A small toothed cam has to stay lightly on a rope, in the wet, without anyone setting it. Design the spring that does this. Aim for at least 20 N mm with the cam on the rope, and some push left when it is fully shut. People also open it with a finger, so don't go above 40 N mm.

The cam turns on an 8.3 mm stud. Looking along the stud from the front, the cam's 5.5 mm peg sits 12 mm out, at 305° when the cam is on the rope, 225° when shut and 340° when open. The fixed bracket has a 2 mm hole 9 mm out, at 56°. Between the bracket's face and the floor of the cam's pocket there is 6.75 mm; the pocket is 13.5 mm wide. We need 5,000 a year.

A torsion spring round the stud uses room that is already there. I choose 0.7 mm stainless spring wire, which needs no coating in the wet, coiled on a wire former and stress relieved.

About 5.4 coils of 10 mm mean diameter give 185,000 × 0.7⁴ / (64 × 10 × 5.4) = 12.9 N mm per radian. With 40 degrees of preload when the cam is shut, the torque is 9 N mm there, 27 N mm on the rope and 35 N mm fully open.

Those coils are the spring as fitted with the cam on the rope, and the program draws it so, already wound up by 120 degrees. It must be coiled with that much less turn: about 5.06 coils of 10.7 mm mean diameter. Coiled as drawn, it would not press the cam on the rope at all.

It winds tighter as the cam opens. The inside is then still about 9.1 mm, clear of the 8.3 mm stud. At a pitch of 0.8 mm the coils are about 5 mm long and fit the pocket.

One end turns down as a 4 mm tang into the bracket's hole. The torque presses it against the hole's side, so the tang itself stands at 60°. The other leaves the coil as a straight leg and bears on the peg, so neither end needs a fastener.

CAD program (FreeCAD, mm):

```python
"""Cam spring. A torsion spring round the cam's stud. It keeps the teeth on the rope, and winds tighter as the cam opens.

Drawn as fitted with the cam on the rope, wound up 120 degrees from the free shape to which it is coiled.
"""

import FreeCAD as App
import Part
from FreeCAD import Vector
from math import acos, cos, degrees, radians, sin, sqrt

PEG_R = 12
PEG_ANGLE = 305
PEG_D = 5.5
SPRING_WIRE = 0.7
COIL_R = 5
COILS = 5
COIL_PITCH = 0.8
ANCHOR_R = 9
ANCHOR_ANGLE = 60
TANG_L = 4
TANG_R = 1.4


def polar(r, angle):
    return Vector(r * cos(radians(angle)), r * sin(radians(angle)), 0)


def spring_path():
    """From the tang in the bracket, along the fixed leg and round the coils, to the leg on the cam's peg. Z = 0 is the bracket's face."""
    start = ANCHOR_ANGLE + degrees(acos(COIL_R / ANCHOR_R))
    end = PEG_ANGLE - degrees(acos((COIL_R + (SPRING_WIRE + PEG_D) / 2) / PEG_R))
    coil = Part.makeHelix(COIL_PITCH, COIL_PITCH * (COILS + (end - start) / 360), COIL_R)
    coil.Placement = App.Placement(Vector(0, 0, 1), App.Rotation(Vector(0, 0, 1), start))

    # Upright plane through the tang and the fixed leg, which meets the coil at a tangent
    def point(x, z):
        return polar(ANCHOR_R, ANCHOR_ANGLE) + polar(x, start + 90) + Vector(0, 0, z)

    bend_start = point(0, 1 - TANG_R)
    bend_mid = point(TANG_R * (1 - sqrt(0.5)), 1 - TANG_R * (1 - sqrt(0.5)))
    bend_end = point(TANG_R, 1)
    tang = [
        Part.makeLine(point(0, -TANG_L), bend_start),
        Part.Arc(bend_start, bend_mid, bend_end).toShape(),
        Part.makeLine(bend_end, point(sqrt(ANCHOR_R**2 - COIL_R**2), 1)),
    ]

    coil_end = polar(COIL_R, end) + Vector(0, 0, 1 + COIL_PITCH * (COILS + (end - start) / 360))
    leg = Part.makeLine(coil_end, coil_end + polar(PEG_R - 0.5, end + 90))
    return Part.Wire([*tang, *coil.Edges, leg])


profile = Part.Wire(
    Part.makeCircle(SPRING_WIRE / 2, polar(ANCHOR_R, ANCHOR_ANGLE) - Vector(0, 0, TANG_L))
)
result = spring_path().makePipeShell([profile], True, False)
Part.show(result)
```
